Between a robot thumb's two axes sits a carrier that turns on an upright 5 mm shaft and holds a level 5 mm shaft, on which the thumb swings. Take r from the upright axis and z from the top of the worm wheel below, in mm: the level shaft is at (26,16.5), the upper bearing's inner ring, 7.4 across, faces down at z 31.8, and the lower wheel is driven through a 2.5 pin at r 5.8. A second wheel, 6 wide, is fixed on the level shaft with a flat 9 from its centre facing the upright axis and a centred 2.5 x 10 cross pin at (20.2,17); its worm circles it and leaves 9.2 of radius free. The thumb's bushes stand 10.7 apart on either side, covers need M1.6 threads at (7,22.5) and (7,28.3), the drives reach 3.6 N m in rotation and 4.5 N m in swing, and 150 carriers are made a year.

Both drives' torque passes through small pins, so the metal round them decides the material. At 4.5 N m the swing pin carries 4.5 / 0.0058 = 776 N, shared by two cheeks 2.25 mm thick. The pin is 10 mm long and fills 1.95 mm of each: 776 / (2 x 1.95 x 2.5) = 80 MPa of bearing pressure. That suits 7075, milled in one piece so the two shafts stay square.

The body is 10.6 mm wide, which leaves 0.05 mm to each bush. A slot 6.1 mm wide takes the second wheel and ends about 1 mm behind its flat. The cheeks round the level shaft have a radius of 8.4 mm, so the circling worm clears them by 0.8 mm.

At the top, a boss 7 mm across and 0.5 mm high meets only the bearing's inner ring. The upright shaft slides in and is held by an M3 set screw; the level shaft is pressed in.

CAD program (OpenSCAD, mm):

```openscad
// Thumb carrier. x is the brief's r; the top of the lower worm wheel, where the brief's z starts, is at z 38.5 here.

$fn = 96;
EPS = 0.01;

THUMB_ROOT = [26, 55];  // swing axis: radius, height
THUMB_RISE = 47;        // slope of the thumb
SLIP = 0.01;
PRESS = 0.02;
END_PLAY = 0.05;
LINK_PIN = 2.5;
SHAFT = 5;
LEAD_IN = 0.3;
WHEEL_WIDTH = 6;
WHEEL_PIN = [5.8, -142];
WHEEL_FLAT = 9;
CARRIER_HALF = 5.3;
CARRIER_CHEEK = 8.4;
CARRIER_FRONT = 10;
CARRIER_SET_Z = 47;
CARRIER_BOSS = [7, 0.5];
ROOT_SCREWS = [[7, 61], [7, 66.8]];
BEARING = [13, 4, 15, 1];
ARMS = [[28, 31.5], [71.3, 75]];
WHEEL_Z = ARMS[0][1] + BEARING[3] + WHEEL_WIDTH / 2;

low = WHEEL_Z + WHEEL_WIDTH / 2;
high = ARMS[1][0] - BEARING[3] - END_PLAY;
top = high - CARRIER_BOSS[1];

function polar(radius, angle, about = [0, 0]) = about + radius * [cos(angle), sin(angle)];

SWING_PIN = polar(WHEEL_PIN[0], THUMB_RISE - 90 + WHEEL_PIN[1], THUMB_ROOT);

// Direction of the tangent from circle p to circle q.
function heading(p, q) =
    atan2(q[1] - p[1], q[0] - p[0]) + asin((p[2] - q[2]) / norm([q[0] - p[0], q[1] - p[1]]));

// Points of the arc round circle c, between the headings a and b.
function bend(c, a, b) =
    c[2] == 0 ? [[c[0], c[1]]] :
    let (
        left = ((b - a) % 360 + 360) % 360,
        turn = c[2] > 0 ? left : left - 360,
        steps = max(1, ceil(abs(turn) * $fn / 360))
    )
    [for (i = [0 : steps]) polar(c[2], a - 90 + turn * i / steps, [c[0], c[1]])];

// The outline that runs anticlockwise round circles [a, b, r]; a negative r is a hollow, zero a corner.
module belt(rounds) {
    n = len(rounds);
    polygon([
        for (i = [0 : n - 1])
            let (before = rounds[(i + n - 1) % n], c = rounds[i], after = rounds[(i + 1) % n])
            each bend(c, heading(before, c), heading(c, after))
    ]);
}

// Extrudes a sketch drawn in x, z.
module along_y(y0, y1) {
    translate([0, y1, 0]) rotate([90, 0, 0]) linear_extrude(y1 - y0) children();
}

// A hole up from z 0 for a pin, shaft or bush, with a lead-in at its mouth.
module reamed(d, depth) {
    r = d / 2;
    rotate_extrude()
        polygon([
            [0, -EPS], [r + LEAD_IN, -EPS], [r + LEAD_IN, 0],
            [r, LEAD_IN], [r, depth], [0, depth]
        ]);
}

module carrier_outline() {
    r = THUMB_ROOT[0];
    z = THUMB_ROOT[1];
    belt([
        [-4.5, low, 0],
        [9, low, 0],
        [9, 41, 0],
        [10.1, z - 8.1, -3.1],
        [r, z, CARRIER_CHEEK],
        [13.1, z + 8.1, -3.1],
        [CARRIER_FRONT, top, 0],
        [-4.5, top, 0]
    ]);
}

module carrier() {
    wheel_x = THUMB_ROOT[0] - WHEEL_FLAT - 1;
    wheel_half = WHEEL_WIDTH / 2 + END_PLAY;

    difference() {
        union() {
            along_y(-CARRIER_HALF, CARRIER_HALF) carrier_outline();
            // bears on the upper bearing's inner ring
            translate([0, 0, top - 1]) cylinder(d = CARRIER_BOSS[0], h = CARRIER_BOSS[1] + 1);
        }

        translate([wheel_x, -wheel_half, low - EPS])
            cube([50 - wheel_x, 2 * wheel_half, high - low + 2 * EPS]);

        translate([0, 0, low]) reamed(SHAFT + SLIP, high - low + EPS);
        translate([WHEEL_PIN[0], 0, low]) reamed(LINK_PIN, 5.5);

        for (hole = [[THUMB_ROOT, SHAFT - PRESS], [SWING_PIN, LINK_PIN]])
            translate([hole[0][0], CARRIER_HALF, hole[0][1]])
                rotate([90, 0, 0]) reamed(hole[1], 2 * CARRIER_HALF + EPS);

        for (centre = ROOT_SCREWS)
            along_y(-CARRIER_HALF - EPS, CARRIER_HALF + EPS) translate(centre) circle(d = 1.6);

        along_y(-CARRIER_HALF - EPS, 0) translate([0, CARRIER_SET_Z]) circle(d = 3);
    }
}

carrier();
```
